One end of this shaft carries a robot's forearm, the other its spring balancer, and the lower arm's ear holds it fast between them. From the forearm's middle plane, a bearing of 70 mm bore sits at 66 to 92.25 mm, with a 1 mm shim pack between it and the shaft's shoulder and a 90 mm lip seal outside it at 94 to 106, the ear has a 90 mm bore from 112 to 198 mm and a 152 mm recess from there to its face at 216, a 100 mm lip seal lies at 303.5 to 313.5, and two bearings of 90 mm bore fill 314.5 to 364.5, clamped by an end plate with a 45 mm pilot that also brings their grease. The forearm loads its end with up to 40 kN and the balancer pulls with 20 kN at 335.5 mm; both swing constantly, on 200 robots a year.

Bearings and seals set most diameters, so I check strength and then settle how it is held. The worst place is the 90 mm section where it enters the ear's bore, under the flange. If the bore takes all the bending, the balancer brings 20 kN × 0.1375 m = 2.75 kN m there, about 38 MPa. But the shaft is 0.04 mm loose in the bore, and if the flange takes it all, the forearm brings 40 kN × 0.119 m = 4.76 kN m, about 67 MPa. I still use 42CrMo4, because seal tracks and journals must be hardened and ground.

The shaft slides in from outside. A 150 mm flange, 19 mm thick, fills the ear's recess, and eight M10 screws on a 126 mm circle hold it, with their heads sunk. It can be drawn out the same way.

Both seals face the shaft with their lips as it enters, and a blunt step can fold or cut them: the 90 and 100 mm lips need a cone from about 85.5 and 94.5 mm. At the forearm's end a plain chamfer from 88 mm would start 2.5 mm too wide, so a cone rises from 85.5 to 90 mm over 6 mm. It ends at 99.25 mm, short of where the lip runs. The shims go in ahead of it, and at 90 mm outside they would catch the lip themselves, so I ask the shim pack's designer for 85 mm.

At the balancer's end the step starts at 98.5 mm, 4 mm too wide for the lip. A start at 94.5 would leave the bearing a shoulder only 2.25 mm high, and the ring's rounded corner takes most of that. So the 100 mm seal goes onto the shaft alone, over a taper sleeve that covers the step. Once the balancer is on, the seal is pressed into it from the ear's side.

The journals are 0.02 mm under size, so the inner rings slide when the bearings are set. The outer end stops 1 mm short of the rings, which leaves room for a shim pack under the end plate. Eight M8 threads take that plate. An 8 mm hole along the axis and a 5 mm cross hole lead grease between the two bearings.

The model, in CadQuery:

```python
"""Balancer shaft."""

import math
import cadquery as cq

SLIDING = 0.02  # the ring that slides to set a bearing (g6, G7)
SHIM = 1  # the pack that is made up to set a pair of taper bearings
PITCH = {8: 1.25}
TAP_DRILL = {8: 6.8}
CARBIDE_TIP, HSS_TIP = 140, 118  # point angles of the drills

B30214 = (70, 125, 26.25, 21, 12.9, 18)
B32918 = (90, 125, 23, 18, 8, 28)
EYE_L = 77
STUD_REACH = 39
LUG_OUT = 107
EAR_RECESS = 18
LUG_SEAT = 41
FAR_EAR_OUT = 216  # the ear that carries the balancer is ribbed
SHAFT_D, SHAFT_FLANGE, SHAFT_SCREWS = 90, 150, (126, 8, 22.5)
SEAL_CONE = (4.5, 6)  # leads the shaft into the forearm's lip seal: how much narrower it starts, and its length
HUB_L = 64
HUB_SHOULDER = 16
HUB_SPACER = 4
RETAINER_SCREWS = (66, 8, 0)
ANCHOR_FACE = -258
HUB_BACKS = (HUB_SHOULDER + B32918[3], HUB_SHOULDER + B32918[3] + HUB_SPACER)
HUB_INNER = (HUB_BACKS[0] - B32918[2], HUB_BACKS[1] + B32918[2])
LUG_BACK = LUG_OUT - LUG_SEAT
BALANCER_Z = ANCHOR_FACE - STUD_REACH - EYE_L / 2
BALANCER_HUB_Z = -BALANCER_Z - HUB_L / 2
RETAINER_PILOT = 45


def turned(profile):
    """A solid of revolution about z from (diameter, z) corners."""
    return cq.Workplane("XZ").polyline([(d / 2, z) for d, z in profile]).close().revolve(360, (0, 0, 0), (0, 1, 0))


def shaft_profile(ear, hub):
    """An elbow shaft: the forearm's journal, the flange in the ear that ends at ear, and the journal of the hub that begins at hub."""
    seat, inner, end = ear - EAR_RECESS, LUG_BACK + B30214[2] + SHIM, hub + HUB_INNER[1] - SHIM
    # The step at 98.5 stays high for the hub's bearing; the hub's seal passes it on a taper sleeve
    return [
        (0, LUG_BACK + 2), (68, LUG_BACK + 2), (70 - SLIDING, LUG_BACK + 3), (70 - SLIDING, inner),
        (SHAFT_D - SEAL_CONE[0], inner), (SHAFT_D - 0.04, inner + SEAL_CONE[1]), (SHAFT_D - 0.04, seat),
        (SHAFT_FLANGE, seat), (SHAFT_FLANGE, ear), (SHAFT_FLANGE - 2, ear + 1), (104, ear + 1), (100, ear + 3),
        (100, hub + HUB_INNER[0] - 1.5), (98.5, hub + HUB_INNER[0]),
        (SHAFT_D - SLIDING, hub + HUB_INNER[0]), (SHAFT_D - SLIDING, end - 1), (SHAFT_D - 2, end),
        (RETAINER_PILOT + 1, end), (RETAINER_PILOT, end - 0.5), (RETAINER_PILOT, end - 5), (0, end - 5),
    ]


def tapped(d, depth):
    """A blind tapped hole with its mouth at the origin."""
    core, drilled = TAP_DRILL[d], depth + 3 * PITCH[d]
    tip = core / 2 / math.tan(math.radians(CARBIDE_TIP / 2))
    return turned([(0, 1), (d, 1), (d, -depth), (core, -depth), (core, -drilled), (0, -drilled - tip)])


def shaft_passages(hub):
    """Lead the grease from the retainer's nipple to between the hub's bearings."""
    floor, middle = hub + HUB_INNER[1] - SHIM - 5, hub + sum(HUB_BACKS) / 2
    tip = 8 / 2 / math.tan(math.radians(HSS_TIP / 2))
    axial = turned([(0, floor + 1), (8, floor + 1), (8, middle - 4), (0, middle - 4 - tip)])
    angle = math.radians(22.5)
    across = cq.Plane(origin=(0, 0, middle), xDir=(0, 0, 1), normal=(math.cos(angle), math.sin(angle), 0))
    radial = cq.Workplane(across).workplane(offset=1).circle(5 / 2).extrude(SHAFT_D / 2)
    return axial.union(radial)


screw_pcd, screw_count, screw_first = SHAFT_SCREWS
retainer_pcd, retainer_count, retainer_first = RETAINER_SCREWS

retainer_hole = tapped(8, 15).val()
retainer_holes = (
    cq.Workplane("XY", origin=(0, 0, BALANCER_HUB_Z + HUB_INNER[1] - SHIM))
    .polarArray(retainer_pcd / 2, retainer_first, 360, retainer_count)
    .eachpoint(lambda loc: retainer_hole.moved(loc), True)
)

result = (
    turned(shaft_profile(FAR_EAR_OUT, BALANCER_HUB_Z))
    .copyWorkplane(cq.Workplane("XY", origin=(0, 0, FAR_EAR_OUT + 1)))
    .polarArray(screw_pcd / 2, screw_first, 360, screw_count)
    .cboreHole(11, 17, 11)
    .cut(retainer_holes)
    .cut(shaft_passages(BALANCER_HUB_Z))
)
```
